The arm bolts to this turning half of a reducer. Depths run rearwards from the arm's face; 2,000 a year.

- Arm: 85 mm spigot, 3 mm long; M8 screws on a 164 mm circle, five at 12° pitch about each of 60°, 180°, 300°; 10 mm dowel at radius 62, 180°. Shock 5,000 N m.
- Seal lip: 196 mm diameter, depth 5–14.
- Bearing ring: 175 mm bore, 15–31.
- Three tapered-bearing cups, 42 × 12, backs at 15, radius 54, at 0°, 120°, 240°. Their cages stand 1 mm proud, within 36 mm.
- Central shaft: seal 80 × 7 from depth 4; bearing 58 × 7 at 15–22, free to float.
- Two discs, 31–55, orbit by 1.8 mm, open between the cups to radius 80.
- End plate from 56: returns 2,500 N m, and its bearings must line up with these.
- Air must escape here during greasing.

The end plate's torque has to come back past the discs, so three posts grow from the carrier, midway between the cups. Each is a rounded trapezoid from 36 to 77 mm radius, which uses the room that the cranks leave. Ductile iron, sand cast with the posts on, avoids milling that space out of a solid block. The posts' sides still need a finishing cut all round: the orbiting discs pass within 1.2 mm, closer than sand casting can be trusted to hold.

Each post takes two M12 screws. Six at about 64 kN and 63 mm radius hold 2,900 N m at a friction of 0.12. Their threads start 13 mm down, so the screws can stretch, and end below the post's root. Three dowel holes, one at a different radius, let the plate fit one way only. Carrier and plate are then line-bored together.

Behind each cup, a recess of 36.5 × 3 mm clears the cage. The shaft bearing's bore runs 1 mm past the ring for float. Two small threaded holes with 3 mm ways behind them let the air out.

The part in CadQuery (millimetres):

```python
"""Output carrier."""

from math import asin, atan2, cos, degrees, hypot, radians, sin, tan
import cadquery as cq

EDGE = 0.5
LEAD_IN = 1.0
DRILL_POINT = 140
TAP_DRILL = {3: 2.5, 4: 3.3, 5: 4.2, 6: 5.0, 8: 6.8, 12: 10.2}
NOSE_FRONT = 5
FACE_D, RECESS_D, RECESS_DEPTH = 196, 85, 4  # centring recess 85 H7
OUTPUT_M, OUTPUT_PCD, OUTPUT_HOLES, OUTPUT_PITCH = 8, 164, 5, 12  # five holes over each post
OUTPUT_THREAD, OUTPUT_DRILLED = 13, 16
LOCATOR_D, LOCATOR_R = 10, 62  # H7 for the host's ISO 8734 dowel
LOCATOR_DEPTH = 12
VENT_M = 3
VENT_R = 51
VENT_ANGLE = 34
VENT_SINK_D = 7.5
VENT_THREAD = 10
VENT_DRILLED = 17
VENT_WAY_D = 3
OUTPUT_SEAL = (FACE_D, 213, 9)  # a size that the seal maker supplies to order
HUB_D = 48
HUB_SEAL = (HUB_D, 80, 7)
SEAL_LEAD = (0.4, 1.2)
TRACK_LEAD = (0.6, 1.2)
MAIN_BEARING = (175, 205, 16)  # separable; a size that the bearing maker supplies to order
CRANK_BEARING = (20, 42, 15)
ROLLER_CAGE = (30, 40, 12)  # likewise to order, in graded sets
HUB_BEARING, HUB_FLOAT = (45, 58, 7), 1  # 6809; its outer ring floats, this far from the shoulder
MAIN_SEAT_D = MAIN_BEARING[0] + 0.025  # m5
CUP_SEAT_D = CRANK_BEARING[1] - 0.03
HUB_BORE_D = HUB_BEARING[1]
DISC_PITCH = ROLLER_CAGE[2]
POST_INNER, POST_OUTER, POST_FOOT, POST_FLARE, POST_CORNER = 36, 77, 22, 30, 8
MODULE = 1.5
PINION_TEETH = 24
GEAR_TEETH = 48
CRANKS = 3
CRANK_R = MODULE * (PINION_TEETH + GEAR_TEETH) / 2
THRUST_WASHER = (21, 37, 1)  # its thickness sets the gap between the floor round the posts and the discs
CAGE_ROOM_D, CAGE_ROOM = 36.5, 3  # behind each cup, for the cage of a 32004 (Da 36 to 37, Ca 3)
SEAL_BACK = NOSE_FRONT + OUTPUT_SEAL[2]
FRONT_BEARING_Z = 15
RING_FRONT = FRONT_BEARING_Z + MAIN_BEARING[2]
RING_MIDDLE = RING_FRONT + DISC_PITCH
RING_BACK = RING_MIDDLE + DISC_PITCH
CARRIER_FLOOR = RING_FRONT - THRUST_WASHER[2]
CUP_FLOOR = CARRIER_FLOOR - CRANK_BEARING[2]
POST_TOP = RING_BACK + THRUST_WASHER[2]
SHOULDER_D = 186  # bears on the main bearings' inner rings
HUB_WAY_D = 55
CARRIER_M = 12
CARRIER_SCREW_AT = (62, 12.5)
CARRIER_FREE, CARRIER_THREAD, CARRIER_DRILLED = 13, 34, 37  # the thread starts deep, so that the screw can stretch
CARRIER_CLEAR_D = 13.5
DOWEL_D = 8
DOWEL_DEPTH = 12
DOWEL_RADII = (47, 49, 47)  # one stands out of step, so the halves go together one way only
DOWEL_GRIP, REAMER_ROOM = 0.02, 2  # a dowel is pressed into a hole reamed this much under size
FRONT_INPUT_Z = 15


def polar(radius, angle):
    return radius * cos(radians(angle)), radius * sin(radians(angle))


def turned_by(point, angle):
    return polar(hypot(*point), degrees(atan2(point[1], point[0])) + angle)


CRANK_ANGLES = [k * 360 / CRANKS for k in range(CRANKS)]
POST_ANGLES = [angle + 180 / CRANKS for angle in CRANK_ANGLES]
CRANK_POINTS = [polar(CRANK_R, angle) for angle in CRANK_ANGLES]
OUTPUT_POINTS = [polar(OUTPUT_PCD / 2, angle + (k - OUTPUT_HOLES // 2) * OUTPUT_PITCH) for angle in POST_ANGLES for k in range(OUTPUT_HOLES)]
LOCATOR_POINT = polar(LOCATOR_R, 180)
VENT_POINTS = [polar(VENT_R, VENT_ANGLE + turn) for turn in (0, 180)]
CARRIER_SCREW_POINTS = [turned_by((CARRIER_SCREW_AT[0], side * CARRIER_SCREW_AT[1]), angle) for angle in POST_ANGLES for side in (-1, 1)]
DOWEL_POINTS = [polar(radius, angle) for radius, angle in zip(DOWEL_RADII, POST_ANGLES)]


def chamfered(corners):
    """An outline of (diameter, z) corners; a third number chamfers that corner, and a fourth makes the chamfer's second leg differ."""
    outline = []
    for k, (d, z, *size) in enumerate(corners):
        if not size:
            outline.append((d, z))
            continue
        for leg, (d2, z2, *_) in ((size[0], corners[k - 1]), (size[-1], corners[(k + 1) % len(corners)])):
            share = leg / hypot((d2 - d) / 2, z2 - z)
            outline.append((d + (d2 - d) * share, z + (z2 - z) * share))
    return outline


def turned(corners):
    """A turned shape, from (diameter, z) corners."""
    outline = [(d / 2, z) for d, z in chamfered(corners)]
    return cq.Workplane("XZ").polyline(outline).close().revolve(360, (0, 0, 0), (0, 1, 0))


def blind_hole(mouth_d, *steps):
    """A countersunk hole from z = 0 toward +z, in (diameter, depth) steps, that ends in the drill's point."""
    corners, z = [(0, 0), (mouth_d, 0)], (mouth_d - steps[0][0]) / 2
    for d, depth in steps:
        corners += [(d, z), (d, depth)]
        z = depth
    return turned([*corners, (0, z + d / 2 / tan(radians(DRILL_POINT / 2)))])


def tapped_hole(size, thread, drilled):
    return blind_hole(size + EDGE, (size, thread), (TAP_DRILL[size], drilled))


def from_front(tool, points, z):
    return cq.Workplane("XY", origin=(0, 0, z)).pushPoints(points).eachpoint(lambda loc: tool.val().moved(loc), True)


def from_rear(tool, points, z):
    return from_front(tool.rotate((0, 0, 0), (1, 0, 0), 180), points, z)


def carrier_post(height):
    """A carrier post on +x: a rounded trapezoid."""
    flare = radians(POST_FLARE)
    flank_offset = POST_INNER * sin(flare) - POST_FOOT / 2 * cos(flare)  # from the axis to the flank's line
    x, y = polar(POST_OUTER, POST_FLARE - degrees(asin(flank_offset / POST_OUTER)))
    return (
        cq.Workplane("XY")
        .moveTo(POST_INNER, -POST_FOOT / 2)
        .lineTo(x, -y)
        .threePointArc((POST_OUTER, 0), (x, y))
        .lineTo(POST_INNER, POST_FOOT / 2)
        .close()
        .extrude(height)
        .edges("|Z")
        .fillet(POST_CORNER)
    )


HUB_SEAL_BACK = RECESS_DEPTH + HUB_SEAL[2]
FRONT_INPUT_BACK = FRONT_INPUT_Z + HUB_BEARING[2]
HUB_BORE_BACK = FRONT_INPUT_BACK + HUB_FLOAT
CARRIER_SECTION = [
    (RECESS_D, 0, LEAD_IN), (FACE_D, 0, EDGE), (FACE_D, SEAL_BACK, *TRACK_LEAD[::-1]), (SHOULDER_D, SEAL_BACK), (SHOULDER_D, FRONT_BEARING_Z),
    (MAIN_SEAT_D, FRONT_BEARING_Z), (MAIN_SEAT_D, CARRIER_FLOOR, LEAD_IN), (HUB_WAY_D, CARRIER_FLOOR),
    (HUB_WAY_D, HUB_BORE_BACK), (HUB_BORE_D, HUB_BORE_BACK), (HUB_BORE_D, HUB_SEAL_BACK, EDGE),
    (HUB_SEAL[1], HUB_SEAL_BACK), (HUB_SEAL[1], RECESS_DEPTH, *SEAL_LEAD[::-1]), (RECESS_D, RECESS_DEPTH)]

cup_d, cup_depth = CUP_SEAT_D, CARRIER_FLOOR - CUP_FLOOR
cup_seat = turned([(0, 0), (cup_d + 2 * EDGE, 0), (cup_d, EDGE), (cup_d, cup_depth), (CAGE_ROOM_D, cup_depth),
                   (CAGE_ROOM_D, cup_depth + CAGE_ROOM), (0, cup_depth + CAGE_ROOM)])
carrier_screw_hole = blind_hole(
    CARRIER_CLEAR_D + 2 * EDGE, (CARRIER_CLEAR_D, CARRIER_FREE), (CARRIER_M, CARRIER_THREAD), (TAP_DRILL[CARRIER_M], CARRIER_DRILLED))
dowel_hole = blind_hole(DOWEL_D + 2 * EDGE, (DOWEL_D - DOWEL_GRIP, DOWEL_DEPTH + REAMER_ROOM))
output_hole = tapped_hole(OUTPUT_M, OUTPUT_THREAD, OUTPUT_DRILLED)
locator_hole = blind_hole(LOCATOR_D + 3 * EDGE, (LOCATOR_D, LOCATOR_DEPTH + REAMER_ROOM))
vent_hole = blind_hole(VENT_SINK_D, (VENT_M, VENT_THREAD), (TAP_DRILL[VENT_M], VENT_DRILLED))
vent_way = blind_hole(VENT_WAY_D + EDGE, (VENT_WAY_D, CARRIER_FLOOR - VENT_DRILLED + 1))

carrier = turned(CARRIER_SECTION)
post = carrier_post(POST_TOP - CARRIER_FLOOR).translate((0, 0, CARRIER_FLOOR))
for angle in POST_ANGLES:  # posts
    carrier = carrier.union(post.rotate((0, 0, 0), (0, 0, 1), angle))
carrier = (
    carrier
    .cut(from_rear(cup_seat, CRANK_POINTS, CARRIER_FLOOR))
    .cut(from_rear(carrier_screw_hole, CARRIER_SCREW_POINTS, POST_TOP))
    .cut(from_rear(dowel_hole, DOWEL_POINTS, POST_TOP))
    .cut(from_front(output_hole, OUTPUT_POINTS, 0))
    .cut(from_front(locator_hole, [LOCATOR_POINT], 0))
    .cut(from_front(vent_hole, VENT_POINTS, 0))
    .cut(from_rear(vent_way, VENT_POINTS, CARRIER_FLOOR))
)

result = carrier
```
